A live brass terminal bar, 140 x 10 x 16 high, has to be held above the cables in a consumer unit. Design its insulating support.

Take z = 0 at the tops of two plastic pedestals, with x = 0 midway. Their 4.2 mm screws, heads 8 across, are at x = ±85, and their inner edges are 153 apart. The bar's underside belongs at z = 2. Its wire holes open on both long sides from 1.35 above that underside. A 3.5 x 30 screw passes down through its middle and has to be gripped below. Cables up to 18 mm run underneath; the box's floor is at z = −35.

A screwdriver pushes down with 150 N, at worst in the middle; a cable pulls sideways with 190 N. Keep 5.5 mm clearance and 6.3 mm creepage from bar to pedestal screws. The material must pass the glow wire at 960 °C. Yearly need: 100,000.

Glow wire at 960 °C and a bridge loaded in bending point to flame-retardant glass-filled polyamide, PA6-GF30 V0, injection-moulded with a straight pull.

A 2 mm plate, 187 x 17, sets the bar's height and forms an ear on each pedestal, with 4.8 holes. Between the pedestals a skirt 10 deep turns the plate into a beam. With 150 N in the middle, the moment is 150 x 153 / 4 = 5,740 N·mm; the modulus is about 130 mm³, so the stress is about 45 MPa before the brass helps.

A rim locates the bar in a channel 140.5 x 10.25. It is only 1.2 high, so it stays below the wire holes. The bar's screw goes 14 mm into a 2.8 pilot in a blind boss, which ends at z = −15 and leaves 20 mm for cables. From the bar's end to a pedestal screw's head is 85 − 4 − 70 = 11 mm.

The model, in build123d:

```python
"""Bar carrier."""

from build123d import *

WALL = 2
RIB = 1.2
PLAY = 0.25
RIB_DRAFT = 0.5
CLEAR_D = 4.8
BAR_L = 140
BAR_W = 10
CARRIER_SCREW_X = 85
CARRIER_W = 17
TRAY_L = 150
SKIRT = 10
BAR_BOSS_D, BAR_PILOT_D, BAR_PILOT_L = 7, 2.8, 15


def post(d, z, height, draft=RIB_DRAFT):
    """A round post that narrows as it rises from the level z (or hangs, if height is negative)."""
    with BuildPart() as cone:
        with BuildSketch(Plane.XY.offset(z)):
            Circle(d / 2)
        extrude(amount=height, taper=draft)
    return cone.part


# An insulating bridge for one bar, with an ear on each pedestal; cables pass under it
with BuildPart() as carrier:
    with BuildSketch():
        SlotCenterToCenter(2 * CARRIER_SCREW_X, CARRIER_W)
    extrude(amount=WALL)
    for inset, mode in ((0, Mode.ADD), (WALL, Mode.SUBTRACT)):
        with BuildSketch():
            RectangleRounded(TRAY_L - 2 * inset, CARRIER_W - 2 * inset, 1.5 * WALL - inset)
        extrude(amount=-SKIRT, taper=-RIB_DRAFT if inset else RIB_DRAFT, mode=mode)
    with BuildSketch(Plane.XY.offset(WALL)):
        Rectangle(BAR_L + 2 * (PLAY + RIB), BAR_W + PLAY + 2 * RIB)
        Rectangle(BAR_L + 2 * PLAY, BAR_W + PLAY, mode=Mode.SUBTRACT)
    extrude(amount=RIB)
    add(post(BAR_BOSS_D, 0, -BAR_PILOT_L))
    add(post(BAR_PILOT_D, WALL, -BAR_PILOT_L), mode=Mode.SUBTRACT)
    with GridLocations(2 * CARRIER_SCREW_X, 0, 2, 1):
        Hole(CLEAR_D / 2)

result = carrier.part
```
